Two round keys on the face of a pipette's head make the motor run slower or faster, and the thumb of the holding hand presses them through the front shell. Taking the shell's inner face as datum, the shell is 1.8 mm thick with a 6.3 mm round opening, and the 2 mm plunger of a tactile switch stands 2.7 mm below, centred on the opening; it clicks at 2.6 N within 0.25 mm of travel. The key goes in from inside before the circuit board, must not fall out, and must never hold the switch down, whatever the tolerances; thumbs may press with 4 N, the face is wiped with 70% ethanol, and the yearly need is 20,000.

The shell and the switch can trap the key between them, so it needs no fastening of its own. A 7 mm flange overlaps the 6.3 mm opening by 0.35 mm all round. The cap has 0.2 mm of side play, so even pushed fully to one side it cannot slip out.

The flange lies 0.3 mm below the shell while the stem rests on the switch. That gap takes up the tolerances; without it, a slightly long stem would keep the switch pressed.

The top is domed and stands about 1.4 mm above the face. With 0.25 mm of travel it is still proud when pressed.

The key is injection moulded in PC-ABS and cored from below, which leaves a wall of about 1 mm and a top of about 1.4 mm instead of a solid 6 mm plug that would sink.

The model, in FreeCAD:

```python
"""Speed key."""

import FreeCAD as App
import Part
from FreeCAD import Vector

WALL = 1.8
FACE = 9
SPEED_SIZE = (6, 6)
KEY_SWITCH_H = 7
KEY_FLOAT = 0.3  # play over the key, so that no tolerance holds the switch down
BOARD_TOP = -2.5
KEY_STEM = FACE - WALL - BOARD_TOP - KEY_SWITCH_H
size = SPEED_SIZE
high = 2.4
dome = 0.8
stem = KEY_STEM

r = size[1] / 2
points = [(0, high + dome), (0, -stem), (0.9, -stem), (1, high + dome - 1.4), (r - 1.1, high - 0.8), (r - 1, -1.1), (r + 0.5, -1.1),
          (r + 0.5, -KEY_FLOAT), (r - 0.04, -KEY_FLOAT), (r - 0.08, high)]
outline = Part.makePolygon([Vector(x, 0, z) for x, z in points])
crown = Part.BezierCurve()
crown.setPoles([Vector(r - 0.08, 0, high), Vector(r - 0.3, 0, high + dome), Vector(0, 0, high + dome)])
profile = Part.Face(Part.Wire(outline.Edges + [crown.toShape()]))
cap = profile.revolve(Vector(0, 0, 0), Vector(0, 0, 1), 360)

result = cap
Part.show(result)
```
